This part closes an ISO 3669 CF63 vacuum port and carries three high-voltage terminals; 200 are needed a year. Measured from its sealing face, it is 17.5 mm thick and 114 mm across, takes eight M8 bolts on a 92.2 mm circle, and seals on a copper gasket 82.35 mm outside, 63.7 mm inside and 2 mm thick, with the standard knife tip on 77.2 mm, 0.65 mm behind the face. The terminals sit 120 degrees apart on a 35 mm circle. Each enters from the air side with an 18.24 mm stainless neck, stops on a 21 mm collar, and ends in a 0.47 mm thick rim 1.2 mm behind the sealing face, where it must be joined gas-tight. The part holds 1 bar against 10⁻¹⁰ mbar, bakes at 300 °C, and takes a 100 N sideways tug on a terminal 46 mm behind the sealing face. Helium must be able to reach the gasket's outer edge for leak checks.

304 stainless welds to the terminals' necks and bears the bake. The blank is turned, with recess and knife edge cut in one chucking so that they run true to each other; bolt holes, ports and leak-check grooves are milled afterwards.

The 82.5 mm recess gives the gasket 0.15 mm of play, and its wall stops the copper as the knife pushes it outward. The knife's outer flank falls at 20 degrees to an R0.4 root. The recess floor lies 1.2 mm deep, level with the terminals' rims, so each weld joins two flush edges.

The ports are plain 18.3 mm through bores, 0.06 mm over the necks, with a 0.3 mm lead-in on the air side. They leave 12 mm of steel between them. Two leak-check grooves, 1 mm wide, run out to the rim midway between bolt holes. At 0.5 mm deep they stay 0.15 mm above the knife tip, so cutting them cannot nick it.

The part in FreeCAD (millimetres):

```python
"""Flange. Origin: the sealing face."""

import math

import FreeCAD as App
import Part
from FreeCAD import Vector

FLANGE_D, FLANGE_T = 114, 17.5
BOLTS, BOLT_D, BOLT_CIRCLE = 8, 8.4, 92.2
RECESS_D, FLOOR_Z = 82.5, -1.2
KNIFE_D, KNIFE_Z = 77.2, -0.65
KNIFE_FLANK, KNIFE_BACK = 20, 70  # degrees from the face
ROOT_R = 0.4  # the tool's nose, between flank and recess wall and below the gasket
ROOT_Z = KNIFE_Z - (RECESS_D - KNIFE_D) / 2 * math.tan(math.radians(KNIFE_FLANK))
FLOOR_D = KNIFE_D - 2 * (KNIFE_Z - FLOOR_Z) / math.tan(math.radians(KNIFE_BACK))
LEAK_W, LEAK_DEPTH, LEAK_ANGLE = 1, 0.5, 180 / BOLTS
RIM_GROOVE_DEPTH = 0.5  # a 90 degree vee
EDGE = 0.2
TERMINALS, TERMINAL_CIRCLE, PORT_D = 3, 35, 18.3
LEAD_IN = 0.3
AXIS = Vector(0, 0, 1)


def polar_places(radius, count, start=0):
    return [App.Rotation(AXIS, start + i * 360 / count).multVec(Vector(radius, 0, 0))
            for i in range(count)]


def bolt_places():
    return polar_places(BOLT_CIRCLE / 2, BOLTS)


def terminal_places():
    return polar_places(TERMINAL_CIRCLE / 2, TERMINALS, LEAK_ANGLE)


def holes(places, diameter):
    """Cutters that run right through the flange."""
    return [Part.makeCylinder(diameter / 2, 3 * FLANGE_T, place - AXIS * (2 * FLANGE_T))
            for place in places]


def rims(piece, diameter):
    """The round edges of one diameter, from the air side to the vacuum side."""
    circles = [edge for edge in piece.Edges if isinstance(edge.Curve, Part.Circle)]
    return sorted((edge for edge in circles if abs(2 * edge.Curve.Radius - diameter) < 0.001),
                  key=lambda edge: edge.CenterOfMass.z)


flange = Part.makeCylinder(FLANGE_D / 2, FLANGE_T, Vector(0, 0, -FLANGE_T))
flange = flange.makeChamfer(EDGE, rims(flange, FLANGE_D))

# gasket recess with the knife edge, and the rim groove
root_angle = (90 - KNIFE_FLANK) / 2  # half the angle between flank and recess wall
root_center = Vector(RECESS_D / 2 - ROOT_R, 0,
                     ROOT_Z + ROOT_R / math.tan(math.radians(root_angle)))
flank_end, root_middle, wall_end = [
    root_center + Vector(math.cos(math.radians(a)), 0, math.sin(math.radians(a))) * ROOT_R
    for a in (-90 - KNIFE_FLANK, root_angle - 90, 0)
]
outline = Part.makePolygon([
    wall_end,
    Vector(RECESS_D / 2, 0, 0),
    Vector(0, 0, 0),
    Vector(0, 0, FLOOR_Z),
    Vector(FLOOR_D / 2, 0, FLOOR_Z),
    Vector(KNIFE_D / 2, 0, KNIFE_Z),
    flank_end,
])
root = Part.Arc(flank_end, root_middle, wall_end).toShape()
recess = Part.Face(Part.Wire(outline.Edges + [root])).revolve(Vector(0, 0, 0), AXIS, 360)

vee = Part.makePolygon([
    Vector(FLANGE_D / 2 + RIM_GROOVE_DEPTH, 0, -FLANGE_T / 2),
    Vector(FLANGE_D / 2, 0, -FLANGE_T / 2 + RIM_GROOVE_DEPTH),
    Vector(FLANGE_D / 2 - RIM_GROOVE_DEPTH, 0, -FLANGE_T / 2),
    Vector(FLANGE_D / 2, 0, -FLANGE_T / 2 - RIM_GROOVE_DEPTH),
    Vector(FLANGE_D / 2 + RIM_GROOVE_DEPTH, 0, -FLANGE_T / 2),
])
rim_groove = Part.Face(vee).revolve(Vector(0, 0, 0), AXIS, 360)
flange = flange.cut(recess).cut(rim_groove)

flange = flange.cut(holes(bolt_places(), BOLT_D))
flange = flange.makeChamfer(EDGE, rims(flange, BOLT_D))

flange = flange.cut(holes(terminal_places(), PORT_D))
flange = flange.makeChamfer(LEAD_IN, rims(flange, PORT_D)[:TERMINALS])

# two leak-check grooves in line
leak = Part.makeBox(FLANGE_D + LEAK_W, LEAK_W, LEAK_DEPTH,
                    Vector(-(FLANGE_D + LEAK_W) / 2, -LEAK_W / 2, -LEAK_DEPTH))
flange = flange.cut(leak.rotated(Vector(0, 0, 0), AXIS, LEAK_ANGLE))

result = flange
Part.show(result)
```
